The rotating shell of an outrunner motor carries its magnets outside the stator and the propeller on top. Heights are from the motor's mounting face. A steel ring, 32.96 mm outside and 8 mm long, is bonded in from 6.3 to 14.3 mm; inside it sit fourteen equally spaced magnets, each 19° wide and 8 mm long, whose tops lie at 15 mm. A 5.025 mm shaft presses in on the axis, its 7.6 mm collar stopping at 16 mm. The propeller's 14 mm hub is clamped on at 19.65 mm. The stator's windings reach up to 15.5 mm, out to 13 mm radius, and need cooling air. It turns at up to 30,000 rpm with 0.32 N m, in air with some grit, and the yearly quantity is 8,000.

Magnet position decides balance and torque, so the bell itself should locate them. I turn it from 7075-T6, cutting the ring's 33 mm seat and the 5 mm shaft bore in one chucking.

Above the ring seat, a comb 0.7 mm high is milled with fourteen pockets, 0.03 mm wider than a magnet on each side. It spaces the magnets and stops their ends, and the ring stops against its teeth. The skirt is only 0.5 mm thick, since the bonded steel ring stiffens it.

The ceiling at 16 mm clears the windings by 0.5 mm. From there the crown thickens in a shallow cone towards a 13 mm propeller seat. Six windows and six 2.8 mm holes let air through. The spokes between them carry the torque but no thrust: 0.32 N m at about 14.5 mm radius is 22 N, or under 4 N each. Thrust goes from the propeller's nut straight into the shaft.

CAD program (build123d, mm):

```python
"""Motor bell."""

import math
from build123d import *

M5 = 5
LEAD_IN = 0.3
BELL_D, BELL_Z, BELL_WALL, BELL_CEILING, BELL_CHAMFER, BELL_CONE = 34, 6.3, 0.5, 16, 1, 19.2
SEAT_D, SEAT_Z = 13, 19.65
BELL_WINDOWS, BELL_WINDOW_R, BELL_WINDOW_SPAN, BELL_WINDOW_CORNER, BELL_HOLE_D, BELL_HOLE_R = 6, (6, 15), 26, 1.4, 2.8, 9
RING_D, RING_WALL, RING_H = BELL_D - 2 * BELL_WALL, 1.4, 8  # thick enough for half a pole's flux
RING_BORE = RING_D - 2 * RING_WALL
RING_TOP = BELL_Z + RING_H
MAGNETS = 14
MAGNET_SPAN = 19
COMB_D, COMB_H, COMB_PLAY, COMB_CORNER = 28.8, 0.7, 0.03, 0.8  # the ring stops on a comb, whose teeth space the magnets
WINDOW_FLOOR = BELL_CEILING - 0.2


def outline(corners, radius=0):
    """A polygon with round corners; a corner (x, y, r) has a radius of its own."""
    points, edges, ends = [Vector(c[:2]) for c in corners], [], []
    for k, corner in enumerate(corners):
        here, r = points[k], corner[2] if len(corner) > 2 else radius
        back, on = (points[k - 1] - here).normalized(), (points[(k + 1) % len(points)] - here).normalized()
        half = math.radians(back.get_angle(on)) / 2
        ends.append((here + back * (r / math.tan(half)), here + on * (r / math.tan(half))) if r else (here, here))
        if r:
            edges.append(Edge.make_three_point_arc(ends[k][0], here + (back + on).normalized() * (r / math.sin(half) - r), ends[k][1]))
    edges += [Edge.make_line(ends[k - 1][1], ends[k][0]) for k in range(len(ends)) if (ends[k - 1][1] - ends[k][0]).length > 1e-6]
    with BuildSketch() as shape:
        make_face(edges)
    return shape.sketch


def flipped(corners):
    return [(x, -y, *r) for x, y, *r in reversed(corners)]


def whole(half):
    return [*half, *flipped([c for c in half if c[1]])]


def turned(profile):
    """The section of a round piece, (radius, z), ready to revolve about z."""
    return Plane.XZ * outline(profile)


BELL_OUTSIDE = [(SEAT_D / 2, SEAT_Z), (SEAT_D / 2, BELL_CONE), (BELL_D / 2 - BELL_CHAMFER, BELL_CEILING + BELL_CHAMFER), (BELL_D / 2, BELL_CEILING), (BELL_D / 2, BELL_Z)]
BELL_INSIDE = [(RING_D / 2 + 0.15, BELL_Z), (RING_D / 2, BELL_Z + LEAD_IN), (RING_D / 2, RING_TOP), (COMB_D / 2, RING_TOP), (COMB_D / 2, BELL_CEILING), (M5 / 2 + LEAD_IN, BELL_CEILING), (M5 / 2, BELL_CEILING + LEAD_IN), (M5 / 2, SEAT_Z)]


def bell_window():
    apex, rim = BELL_WINDOW_R
    x, y = rim * math.cos(math.radians(BELL_WINDOW_SPAN)), rim * math.sin(math.radians(BELL_WINDOW_SPAN))
    with BuildSketch() as window:
        with BuildLine():
            Polyline((x, y), (apex, 0), (x, -y))
            ThreePointArc((x, -y), (rim, 0), (x, y))
        make_face()
        fillet(window.vertices(), BELL_WINDOW_CORNER)
    return window.sketch


def magnet_pocket():
    """The gap between two teeth of the comb, open toward the axis."""
    flank = lambda r: Vector(r, COMB_PLAY).rotate(Axis.Z, MAGNET_SPAN / 2)
    mouth, back = flank(COMB_D / 2 - 1), flank(RING_BORE / 2 + COMB_CORNER)
    return outline(whole([(mouth.X, mouth.Y, COMB_CORNER), (back.X, back.Y, COMB_CORNER)]))


with BuildPart() as bell:
    revolve(turned([*BELL_OUTSIDE, *BELL_INSIDE]), Axis.Z)
    with BuildSketch(Plane.XY.offset(RING_TOP)), PolarLocations(0, MAGNETS):
        add(magnet_pocket())
    extrude(amount=COMB_H, mode=Mode.SUBTRACT)
    with BuildSketch(Plane.XY.offset(WINDOW_FLOOR)):
        with PolarLocations(0, BELL_WINDOWS):
            add(bell_window())
        with PolarLocations(BELL_HOLE_R, BELL_WINDOWS, 180 / BELL_WINDOWS):
            Circle(BELL_HOLE_D / 2)
    extrude(amount=SEAT_Z - WINDOW_FLOOR, mode=Mode.SUBTRACT)

result = bell.part
```
